- Job: clamp a felt wiper against the end of a roller box on a gantry robot, so that it stays flat while it sweeps a guideway. Forty robots need 160 a year.
- The felt is 86 mm wide and 6 mm thick. Two spacer sleeves, 10 across and 5 long, pass through it.
- Two M6 threads in the box, 60 mm apart, lie on a level 52 mm above the guideway's top. They are the datum.
- A brush holder begins 67 mm to one side of their middle.
- The plate must never touch the hardened guideway.
- It is wet with oil and coolant, and comes off whenever the felt is changed.

The plate only has to press felt, so 3 mm of mild steel is stiff enough over a 60 mm screw pitch. The sleeves stop it after 1 mm of squeeze, so the screws can be tightened hard without crushing the felt.

It is 100 wide, which covers the felt with 7 mm to spare on each side and stays 17 mm clear of the brush. It is 50 high, centred on the screws. Its lower edge is then 27 mm above the guideway, and only felt can touch the running face.

Two 6.6 mm holes are cut by the laser with the outline, so no drilling follows. Corners have a 3 mm radius for the fitter's fingers. Zinc plating suits the wet place, and doesn't chip under screw heads as paint would. The plate is symmetrical and can't be fitted the wrong way round.

The model, in CadQuery:

```python
"""Wiper plate, lying on its felt side. The origin is midway between the screws; x runs across the guideway and y away from it."""

import cadquery as cq

BOTH = (-1, 1)
CLEARANCE = {4: 4.5, 5: 5.5, 6: 6.6, 8: 9, 10: 11, 12: 13.5, 16: 17.5, 20: 22}  # ISO 273 medium
WIPER_W = 100
WIPER_PLATE_H = 50
WIPER_PLATE_T = 3

WIPER_PLATE_HOLES = [(s * 30, 0) for s in BOTH]

r = 3

result = (
    cq.Workplane("XY")
    .box(WIPER_W, WIPER_PLATE_H, WIPER_PLATE_T, centered=(True, True, False))
    .edges("|Z")
    .fillet(r)
    .faces(">Z")
    .workplane(origin=(0, 0, WIPER_PLATE_T))
    .pushPoints(WIPER_PLATE_HOLES)
    .hole(CLEARANCE[6])
)
```
